- Guides, latches, ejects and shields one SFP+ module on a board; 500,000 a year.
- Datum (mm): port's front edge, centre line.
- Port 14.0 × 8.95. Module 13.55 × 8.55, 47.5 long; latch post 2.65 wide, 0.65 high, from 2.45; catch 5.1 wide at most.
- Plated holding holes, no solder, in a board 2.25 thick or more; y −7.125: 1.05 at 11.6, 21.6, 31.6; 0.85 at 41.6. y +7.125: 1.05 at 16.6, 26.6, 36.6, 46.6. 0.95 at 48.7, y ±4.8.
- Ground holes: y ±7.125 at 34.4, 39.1, 44.1; (48.7, 0), (11.6, 1.45), (31.6, −1.45), (31.6, 3.95).
- Connector below, from 34 back.
- Panel cutout 15.25 wide; separate contacts need 0.35 a side.
- Light pipe above: toes 1.35 wide, 0.8 to 1.8 above the roof, enter rearward at 19.35 and 37.15; pawl drops at 27.0.
- 90 N pull on module, which gives off 1.5 W; 45 N push per holding hole.

Port, cutout and contacts leave 0.275 a side for the wall, so I fold the sleeve from 0.25 strip in a progressive die. Hard nickel silver serves as spring, conductor and pin without plating. The long seam butts, because a lap wouldn't fit; dovetails lock it and a laser weld closes it.

The latch is a 5.0 wide tongue of the floor. Its triangular hole leaves 1.78 of strip at the narrowest, so 90 N makes about 200 MPa. Two springs bent in from the side walls eject the module; they are 4.0 wide on 4.5 long legs, so that the strip bends without much set.

Each press-fit pin has an eye about 0.15 wider than its hole and a root 0.3 narrower. Shoulders set the floor 0.25 off the board. Plain posts and bowed pins fill the ground holes.

Two windowed tabs stand up from the roof for the toes, with a raised lance for the pawl. Eleven 1.6 vents let heat out.

The part in CadQuery (millimetres):

```python
"""Shell, lying pins up: x runs back from the port's front edge, and z = 0 is the outside of the roof."""

import cadquery as cq
from math import cos, radians, sin, tan

LUG_X = 2.45
T, BEND_R, SLIT = 0.25, 0.25, 0.25
PORT_W, PORT_H, LENGTH = 14.0, 8.95, 48.8  # SFP cage, SFF-8432
HALF, HEIGHT, CORNER = PORT_W / 2 + T, PORT_H + 2 * T, BEND_R + T
WALL_Y, FLOOR_Z, REAR_X = HALF - T / 2, HEIGHT - T / 2, LENGTH - T / 2  # middle planes of the sheet
LAP_PLAY = 0.01
LAP_Y, WALL_END = WALL_Y + T + LAP_PLAY, LENGTH - CORNER
PITCH = 10.0
PINS_X = {side: [first + i * PITCH for i in range(4)] for side, first in ((-1, 11.6), (1, 16.6))}
PIN_HOLES, REAR_PIN_HOLE = {-1: (1.05, 1.05, 1.05, 0.85), 1: (1.05, 1.05, 1.05, 1.05)}, 0.95
PIN_L, PIN_TIP = 3.0, 0.35
PIN_OVERSIZE, PIN_UNDERSIZE = 0.15, 0.3  # the eye is wider than its hole, the solid root narrower
EYE_Z, EYE_L, BEAM = 1.4, 2.2, 0.35
SEAT_Z, SHOULDER_W, NICK_W, NICK_DEPTH = HEIGHT + 0.25, 2.1, 0.3, 0.35
POSTS_X, POST_W, POST_H = (34.4, 39.1, 44.1), 0.7, 1.9
REAR_PIN_Y, REAR_POST_W, REAR_POST_H = 4.8, 0.45, 1.1
CRESCENTS = [(11.6, 1.45), (31.6, -1.45), (31.6, 3.95)]
CRESCENT_ROOT, CRESCENT_W, CRESCENT_H, CRESCENT_BOW = 0.7, 0.35, 2.4, 0.42
WINDOW_L, WINDOW_R, RELIEF_Z = 3.4, 0.5, 8.6
WINDOW_Y = 3.3
FLOOR_ENDS, FLOOR_STEPS_Y = (29.9, 30.95, 33.8), (-2.2, 5.05)
GROUND_WINDOW_AT, GROUND_WINDOW = (13.25, 1.35), (2.8, 2.4)
TONGUE_W, TONGUE_SLIT, TONGUE_SLIT_X, TONGUE_R = 5.0, 0.55, 7.2, 1.0  # SFF-8432 latch, 5.1 wide at most
TONGUE_ROOT, TONGUE_SLOPE = 7.0, 8  # the floor behind it flexes with it: 4.6 N/mm at the knee, 1.6 to 3.5 N on the module
KNEE_X, LIP_X, LIP_SLOPE = 1.3, 0.2, 36
CATCH_X = LUG_X - 0.15  # the leaning tongue's hole opens 2.35 behind the port's edge, INF-8074i
CATCH_L, CATCH_W = 3.8, 3.5
SEAM_GAP = 0.02  # far seam
DOVETAILS_X, DOVETAIL = PINS_X[-1][:3], (2.4, 1.3, 70)  # they lock the far seam: width, depth, flank angle
KICK_BEND, KICK_HEEL, KICK_ANGLE, KICK_R, KICK_SLIT = 47.5, 1.0, 45, 0.4, 0.2
KICK_Z, KICK_W, KICK_ROOT = 2.95, 4.0, 43.0
KICK_L, KICK_LEAN = 2.75, 28
GUIDE_X, GUIDE_Z, GUIDE = 40.45, 7.0, (2.4, 1.1, 0.1)  # bridges: length, width, rise; the widest module, 13.8, passes
REAR_NOTCH_Y, REAR_NOTCH_DEPTH = 0.95, 1.45
EAR_X, EAR_Z, EAR_W, EAR_CLASP_X = 45.5, 8.25, 2.1, 47.0
CLASP_L, CLASP_W, CLASP_RISE, CLASP_PLAY = 1.4, 1.0, 12, 0.1
CLASP_WINDOW = (CLASP_L + 2 * CLASP_PLAY, CLASP_W + 2 * CLASP_PLAY)
VENT_D, VENT_X, VENT_PAIRS_Y = 1.6, 9.25, (3.55, 4.15, 4.15, 3.55)
KEEPER_W, KEEPER_H = 2.5, 2.4  # two upright tabs for the light pipe; the seating tool straddles them and bears over the side walls
STOP_X, STOP_RISE = 26.2, 15  # a lance that the pipe's pawl drops behind
SADDLES_X = (18.4, 36.2)
POST_T = 1.8
POST_LEAN = 0.05
TOE_W = 1.35
TOE_H = 1.0
TOE_Z = -1.8
TOE_PLAY, TOE_PINCH = 0.02, 0.03  # room at each side; the window's bar draws the light pipe onto the roof
POST_FACE = POST_T / 2 + POST_LEAN
GUIDES = [cq.Plane((GUIDE_X, side * PORT_W / 2, GUIDE_Z), (1, 0, 0), (0, -side, 0)) for side in (-1, 1)]
CLASPS = [(cq.Plane((EAR_CLASP_X, side * HALF, EAR_Z), (-1, 0, 0), (0, side, 0)), CLASP_RISE) for side in (-1, 1)]
CLASPS += [(cq.Plane((STOP_X, 0, 0), (1, 0, 0), (0, 0, -1)), STOP_RISE)]


def slope(angle):
    return tan(radians(angle))


def polar(length, angle):
    return cq.Vector(length * cos(radians(angle)), length * sin(radians(angle)))


def side_plane(y):
    return cq.Workplane("XZ", origin=(0, y, 0))


def strip(plane, points, width, t=T, r=BEND_R):
    """Sheet that is bent along a middle line; half of its width lies on each side of the plane."""
    points = [cq.Vector(p) for p in points]
    lefts = [cq.Vector(a.y - b.y, b.x - a.x).normalized() for a, b in zip(points, points[1:])]
    faces = []
    for half in (-t / 2, t / 2):
        stops = [[points[0] + lefts[0] * half]]
        for corner, a, b in zip(points[1:], lefts, lefts[1:]):
            way = 1 if a.cross(b).z > 0 else -1
            centre = corner + (a + b) * (way * (r + t / 2) / (1 + a.dot(b)))
            reach = half - way * (r + t / 2)
            stops.append([centre + n * reach for n in (a, (a + b).normalized(), b)])
        stops.append([points[-1] + lefts[-1] * half])
        faces.append(stops)

    # Out along one face of the sheet, back along the other
    there, back = faces
    outline = plane.moveTo(there[0][0].x, there[0][0].y)
    for stop in there[1:] + [s[::-1] for s in reversed(back)]:
        outline = outline.lineTo(stop[0].x, stop[0].y)
        if len(stop) == 3:
            outline = outline.threePointArc((stop[1].x, stop[1].y), (stop[2].x, stop[2].y))
    return outline.close().extrude(width / 2, both=True)


def needle_pin(hole):
    """An eye-of-the-needle pin for a plated hole, on the shoulder that meets the board."""
    width, root = hole + PIN_OVERSIZE, hole - PIN_UNDERSIZE
    shoulder = (
        cq.Workplane("XZ")
        .moveTo(0, RELIEF_Z - SEAT_Z)
        .rect(SHOULDER_W, SEAT_Z - RELIEF_Z, centered=(True, False))
        .extrude(T / 2, both=True)
        .edges("|Y and >Z")
        .fillet(T / 2)
    )
    # Reliefs beside the root let the shoulder seat
    reliefs = (
        cq.Workplane("XZ")
        .pushPoints([(-(root + SLIT) / 2, 0), ((root + SLIT) / 2, 0)])
        .circle(SLIT / 2)
        .extrude(T, both=True)
    )
    needle = (
        cq.Workplane("XZ")
        .moveTo(root / 2, 0)
        .threePointArc((width / 2, EYE_Z), (PIN_TIP / 2, PIN_L))
        .lineTo(-PIN_TIP / 2, PIN_L)
        .threePointArc((-width / 2, EYE_Z), (-root / 2, 0))
        .close()
        .extrude(T / 2, both=True)
        .edges("|Y and >Z")
        .fillet(T / 2)
    )
    eye = cq.Workplane("XZ").moveTo(0, EYE_Z).ellipse(width / 2 - BEAM, EYE_L / 2).extrude(T / 2, both=True)
    return shoulder.cut(reliefs).union(needle.cut(eye))


def crescent_pin(way):
    """A ground pin that bows sideways and springs in its hole."""
    foot, top = BEND_R + CRESCENT_W, CRESCENT_H - CRESCENT_W / 2
    half, middle = (top - foot) / 2, (foot + top) / 2
    bow_r = (half**2 + CRESCENT_BOW**2) / (2 * CRESCENT_BOW)
    # From the middle of the bow's ends to its outer corners
    dy = way * (bow_r - CRESCENT_BOW) / bow_r * CRESCENT_W / 2
    dz = half / bow_r * CRESCENT_W / 2
    bow = (
        cq.Workplane("YZ")
        .moveTo(dy, foot - dz)
        .threePointArc((way * (CRESCENT_BOW + CRESCENT_W / 2), middle), (dy, top + dz))
        .tangentArcPoint((-dy, top - dz), relative=False)
        .threePointArc((way * (CRESCENT_BOW - CRESCENT_W / 2), middle), (-dy, foot + dz))
        .tangentArcPoint((dy, foot - dz), relative=False)
        .close()
        .extrude(T / 2, both=True)
    )
    root = (
        cq.Workplane("YZ")
        .moveTo(0, BEND_R)
        .rect(CRESCENT_ROOT, CRESCENT_W, centered=(True, False))
        .extrude(T / 2, both=True)
    )
    return bow.union(root)


def side_rim(side):
    """Pins of one side wall, and its edge with the posts beside the connector opening."""
    pins = PINS_X[side]
    start = min(pins[2] - SHOULDER_W / 2, POSTS_X[0] - POST_W / 2)
    rim = (
        cq.Workplane("XZ")
        .moveTo(start, RELIEF_Z)
        .rect(WALL_END - start, HEIGHT - RELIEF_Z, centered=False)
        .extrude(T / 2, both=True)
    )
    nicks = (
        cq.Workplane("XZ")
        .pushPoints([(x, HEIGHT) for x in pins[2:]])
        .rect(SHOULDER_W + 2 * NICK_W, 2 * NICK_DEPTH)
        .extrude(T, both=True)
    )
    rim = rim.cut(nicks)
    if side > 0:
        gap = (
            cq.Workplane("XZ")
            .moveTo(pins[2] - SHOULDER_W / 2 - NICK_W, RELIEF_Z)
            .rect(2 * NICK_W, 2 * POST_H)
            .extrude(T, both=True)
        )
        rim = rim.cut(gap)
    posts = (
        cq.Workplane("XZ")
        .pushPoints([(x, HEIGHT + POST_H / 2 - POST_W / 4) for x in POSTS_X])
        .slot2D(POST_H + POST_W / 2, POST_W, 90)
        .extrude(T / 2, both=True)
    )
    rim = rim.union(posts)
    for x, hole in zip(pins, PIN_HOLES[side]):
        rim = rim.union(needle_pin(hole).translate((x, 0, SEAT_Z)))
    return rim


def rear_wall():
    """The rear wall above its fold."""
    wall = (
        cq.Workplane("YZ")
        .moveTo(0, CORNER + T / 2)
        .rect(PORT_W, HEIGHT - CORNER - T / 2, centered=(True, False))
        .extrude(T / 2, both=True)
    )
    notch = (
        cq.Workplane("YZ")
        .moveTo(0, HEIGHT)
        .rect(2 * REAR_PIN_Y - SHOULDER_W, 2 * REAR_NOTCH_DEPTH)
        .extrude(T, both=True)
    )
    land = (
        cq.Workplane("YZ")
        .moveTo(0, HEIGHT - REAR_NOTCH_DEPTH)
        .rect(2 * REAR_NOTCH_Y, REAR_NOTCH_DEPTH, centered=(True, False))
        .extrude(T / 2, both=True)
    )
    post = cq.Workplane("YZ").moveTo(0, HEIGHT).slot2D(2 * REAR_POST_H, REAR_POST_W, 90).extrude(T / 2, both=True)
    wall = wall.cut(notch).union(land).union(post)
    pin = needle_pin(REAR_PIN_HOLE).rotate((0, 0, 0), (0, 0, 1), 90)
    for y in (-REAR_PIN_Y, REAR_PIN_Y):
        wall = wall.union(pin.translate((0, y, SEAT_Z)))
    return wall


def latch_tongue():
    """It leans into the port, flares at its lip, and catches the module's post in its hole."""
    knee_z = FLOOR_Z - (TONGUE_ROOT - KNEE_X) * slope(TONGUE_SLOPE)
    line = [(TONGUE_SLIT_X, FLOOR_Z), (TONGUE_ROOT, FLOOR_Z), (KNEE_X, knee_z), (LIP_X, knee_z + (KNEE_X - LIP_X) * slope(LIP_SLOPE))]
    front = CATCH_X - TONGUE_ROOT
    catch = (
        cq.Workplane()
        .polyline([(front, -CATCH_W / 2), (front + CATCH_L, 0), (front, CATCH_W / 2)])
        .close()
        .extrude(T, both=True)
        .edges("|Z")
        .fillet(T)
        .rotate((0, 0, 0), (0, 1, 0), -TONGUE_SLOPE)
        .translate((TONGUE_ROOT, 0, FLOOR_Z))
    )
    return strip(cq.Workplane("XZ"), line, TONGUE_W, r=TONGUE_R).cut(catch)


def kick_line(side):
    """Root, bend, heel and tip of a spring that the module's tail pushes back."""
    bend = cq.Vector(KICK_BEND, side * WALL_Y)
    heel = bend + polar(KICK_HEEL, -side * KICK_ANGLE)
    return [(KICK_ROOT, side * WALL_Y), bend, heel, heel + polar(KICK_L, -side * (90 + KICK_LEAN))]


def ear(side):
    """It wraps round the side wall, and its window catches a clasp."""
    line = [(REAR_X, side * REAR_PIN_Y), (REAR_X, side * LAP_Y), (EAR_X, side * LAP_Y)]
    tab = strip(cq.Workplane(origin=(0, 0, EAR_Z)), line, EAR_W).edges("|Y and <X").fillet(NICK_W)
    window = side_plane(side * LAP_Y).moveTo(EAR_CLASP_X, EAR_Z).rect(*CLASP_WINDOW).extrude(T, both=True)
    return tab.cut(window)


def keeper():
    """A tab that stands up from the roof; its window takes a toe of the light pipe."""
    line = [(CORNER + T, T / 2), (0, T / 2), (0, -KEEPER_H)]
    tab = strip(cq.Workplane("XZ"), line, KEEPER_W).edges("|X and <Z").fillet(T)
    window = (
        cq.Workplane("YZ")
        .moveTo(0, TOE_Z + TOE_PINCH)
        .rect(TOE_W + 2 * TOE_PLAY, TOE_H + TOE_PLAY, centered=(True, False))
        .extrude(T, both=True)
    )
    return tab.cut(window)


def dovetail(gap):
    """A dovetail of the far seam, or with a gap its notch, below the wall's edge at z = 0."""
    width, depth, flank = DOVETAIL
    foot = (width + 3 * gap) / 2
    neck = foot - (depth + SEAM_GAP) / slope(flank)
    low, high = -depth - gap, SEAM_GAP - gap
    return (
        cq.Workplane("XZ")
        .polyline([(-foot, low), (foot, low), (neck, high), (-neck, high)])
        .close()
        .extrude(T / 2, both=True)
        .edges("|Y and <Z")
        .fillet(T + gap)
    )


def floor_plane():
    return cq.Workplane(origin=(0, 0, RELIEF_Z))


def folded_shell():
    """The shell with its cuts and bends, but for the bridges and clasps."""
    # Sleeve: far wall, roof, near wall, floor and its lip
    ring = [(WALL_Y, RELIEF_Z), (WALL_Y, T / 2), (-WALL_Y, T / 2), (-WALL_Y, FLOOR_Z), (WALL_Y, FLOOR_Z), (WALL_Y, RELIEF_Z + SEAM_GAP)]
    shell = strip(cq.Workplane("YZ", origin=(WALL_END / 2, 0, 0)), ring, WALL_END)

    # Dovetails of the lip, each in its notch in the far wall
    for x in DOVETAILS_X:
        at = (x, WALL_Y, RELIEF_Z)
        shell = shell.cut(dovetail(SEAM_GAP).translate(at)).union(dovetail(0).translate(at))

    # Floor: connector opening, windows, room for the tongue
    depth = HEIGHT - RELIEF_Z
    (x0, x1, x2), (y0, y1) = FLOOR_ENDS, FLOOR_STEPS_Y
    opening = (
        floor_plane()
        .polyline([(x0, -HALF), (LENGTH, -HALF), (LENGTH, HALF), (x2, HALF), (x2, y1), (x1, y1), (x1, y0), (x0, y0)])
        .close()
        .extrude(depth)
    )
    windows = (
        floor_plane()
        .pushPoints([(x, side * HALF) for side in PINS_X for x in PINS_X[side][:2]])
        .rect(WINDOW_L, 2 * (HALF - WINDOW_Y))
        .extrude(depth)
        .edges("|Z")
        .fillet(WINDOW_R)
    )
    ground_window = (
        floor_plane().moveTo(*GROUND_WINDOW_AT).rect(*GROUND_WINDOW).extrude(depth).edges("|Z").fillet(T / 2)
    )
    crescent_window = (
        floor_plane()
        .moveTo(*CRESCENTS[0])
        .rect(2 * CORNER, CRESCENT_ROOT + 2 * SLIT)
        .extrude(depth)
        .edges("|Z")
        .fillet(T / 2)
    )
    tongue_slits = (
        floor_plane()
        .pushPoints([(0, side * (TONGUE_W + TONGUE_SLIT) / 2) for side in (-1, 1)])
        .slot2D(2 * TONGUE_SLIT_X + TONGUE_SLIT, TONGUE_SLIT)
        .extrude(depth)
    )
    tongue_room = floor_plane().rect(2 * TONGUE_SLIT_X, TONGUE_W + TONGUE_SLIT).extrude(depth)
    for cutter in (opening, windows, ground_window, crescent_window, tongue_slits, tongue_room):
        shell = shell.cut(cutter)
    shell = shell.union(latch_tongue())

    # Ground pins, bent up from the floor
    for x, y in CRESCENTS:
        line = [(x - 3 * T, FLOOR_Z), (x, FLOOR_Z), (x, HEIGHT + 2 * BEND_R)]
        shell = shell.union(strip(side_plane(y), line, CRESCENT_ROOT))
        shell = shell.union(crescent_pin(-1 if y > 0 else 1).translate((x, y, HEIGHT)))

    # Side walls: pins, posts and kick-out springs
    for side in (-1, 1):
        shell = shell.union(side_rim(side).translate((0, side * WALL_Y, 0)))
        kick_slits = (
            side_plane(side * WALL_Y)
            .pushPoints([(LENGTH, KICK_Z + end * (KICK_W + KICK_SLIT) / 2) for end in (-1, 1)])
            .slot2D(2 * (LENGTH - KICK_ROOT), KICK_SLIT)
            .extrude(T / 2, both=True)
        )
        kick_room = (
            side_plane(side * WALL_Y)
            .moveTo(LENGTH, KICK_Z)
            .rect(2 * (LENGTH - KICK_ROOT - T), KICK_W + KICK_SLIT)
            .extrude(T / 2, both=True)
        )
        shell = shell.cut(kick_slits).cut(kick_room)
        shell = shell.union(strip(cq.Workplane(origin=(0, 0, KICK_Z)), kick_line(side), KICK_W, r=KICK_R))

    # Rear wall, folded from the roof, with an ear round each side wall
    fold = [(WALL_END - T, T / 2), (REAR_X, T / 2), (REAR_X, CORNER + T)]
    shell = shell.union(strip(cq.Workplane("XZ"), fold, PORT_W - 2 * NICK_W))
    shell = shell.union(rear_wall().translate((REAR_X, 0, 0)))
    for side in (-1, 1):
        shell = shell.union(ear(side))

    # Roof: vents, and the openings that the keepers are bent from
    vents = [(VENT_X + (i + 0.5) * PITCH, side * y) for i, y in enumerate(VENT_PAIRS_Y) for side in (-1, 1)]
    vents += [(VENT_X + i * PITCH, 0) for i in (0, 2, 3)]
    shell = shell.cut(cq.Workplane().pushPoints(vents).circle(VENT_D / 2).extrude(T))
    keeper_l = KEEPER_H + CORNER + T + SLIT / 2
    keeper_openings = (
        cq.Workplane()
        .pushPoints([(x + POST_FACE + CORNER + T - keeper_l / 2, 0) for x in SADDLES_X])
        .rect(keeper_l, KEEPER_W + 2 * SLIT)
        .extrude(T)
        .edges("|Z")
        .fillet(T / 2)
    )
    shell = shell.cut(keeper_openings)
    for x in SADDLES_X:
        shell = shell.union(keeper().translate((x + POST_FACE + T / 2, 0, 0)))
    return shell


def bridge(length, width, rise):
    """Cut along both sides and pushed out of the face z = 0."""
    face = [(-length / 2, 0), (rise - length / 2, rise), (length / 2 - rise, rise), (length / 2, 0)]
    outline = face + [(x, z - T) for x, z in reversed(face)]
    return cq.Workplane("XZ").polyline(outline).close().extrude(width / 2, both=True)


def clasp(rise):
    """Cut on three sides and raised out of the face z = 0."""
    root = cq.Vector(-CLASP_L / 2, -T / 2)
    tip, half = root + polar(CLASP_L, rise), polar(T / 2, rise + 90)
    low, high = tip - half, tip + half
    outline = [(root.x, -T), (low.x, low.y), (high.x, high.y), (root.x, 0)]
    return cq.Workplane("XZ").polyline(outline).close().extrude(CLASP_W / 2, both=True)


shell = folded_shell()
forms = [(plane, GUIDE[:2], bridge(*GUIDE)) for plane in GUIDES] + [(plane, (CLASP_L, CLASP_W), clasp(rise)) for plane, rise in CLASPS]
for plane, size, form in forms:
    shell = shell.cut(cq.Workplane(plane).rect(*size).extrude(-T))
    shell = shell.union(cq.Workplane(obj=form.val().moved(plane.location)))

result = shell
```
